One quarter of the cover on a robot module's deck, where the next module stands. Datum: joint axis, at the deck's surface; this is the quarter with positive x and y.
- The full cover is 350 square with R54 corners and 5 thick.
- A 299 mm spigot on the module above drops into its middle.
- A ring 312 across lies beneath, flush with the deck, and must be held down.
- M4 threads below at (162, 66), (66, 162) and (147.5, 147.5).
- Magnets 12 by 2 at (143.5, 126) and (126, 143.5), flush with the top, each pulled with about 4 N.
- The modules above press down with up to 110 N over the whole cover. Nothing may stand proud.
- Print bed 400 by 350; 48 a year.

A whole 350 mm cover would fill the bed's depth and leave no room for a brim. A quarter prints easily, and all four are the same piece. I print it flat in PLA with the magnet pockets up.

The inner edge is an arc of 150 radius. It gives the spigot 0.5 a side and overlaps the ring by 6, which holds the ring down. A 1 mm chamfer on the arc leads the spigot in. Each edge at a seam stands back 0.2, so neighbouring quarters don't push each other out of place.

The three screws are countersunk, because the next module stands on this face. The magnets' pockets are 12.2 across and 2 deep, which leaves 3 mm of plastic below; glue is enough against 4 N.

CAD program (OpenSCAD, mm):

```openscad
// Top plate.

$fn = 96;

PLATE_T = 5;                      // with the 5 mm plate under the next module it makes the dark gap between the two
PLATE_W = 350;
PLATE_R = 54;
PLATE_SEAM = 0.4;
RING_D = 300;
RING_CHAMFER = 1;
EDGE_SCREW = [162, 66];
CORNER_SCREW = 147.5;
CORNER_MAGNET = [143.5, 126];
MAGNET_D = 12;
MAGNET_T = 2;
CLEAR = 4.5;
SUNK_HEAD = 8.96;
eps = 0.01;


// Through hole, widened at 45 degrees to top_r at the top face.
module sunk_hole(r, top_r) {
    rotate_extrude()
        polygon([
            [0, -eps],
            [r, -eps],
            [r, PLATE_T - (top_r - r)],
            [top_r + eps, PLATE_T + eps],
            [0, PLATE_T + eps]
        ]);
}


// Rear right quarter of the rounded square, half a seam off the centre lines.
module outline() {
    intersection() {
        offset(r = PLATE_R, $fn = 360)
            square(PLATE_W - 2 * PLATE_R, center = true);
        translate([PLATE_SEAM / 2, PLATE_SEAM / 2])
            square(PLATE_W);
    }
}


difference() {
    linear_extrude(PLATE_T)
        outline();

    sunk_hole(RING_D / 2, RING_D / 2 + RING_CHAMFER, $fn = 360);

    for (p = [EDGE_SCREW, [EDGE_SCREW.y, EDGE_SCREW.x], [CORNER_SCREW, CORNER_SCREW]])
        translate(p)
            sunk_hole(CLEAR / 2, SUNK_HEAD / 2);

    for (p = [CORNER_MAGNET, [CORNER_MAGNET.y, CORNER_MAGNET.x]])
        translate([p.x, p.y, PLATE_T - MAGNET_T])
            cylinder(r = MAGNET_D / 2 + 0.1, h = MAGNET_T + eps);
}
```
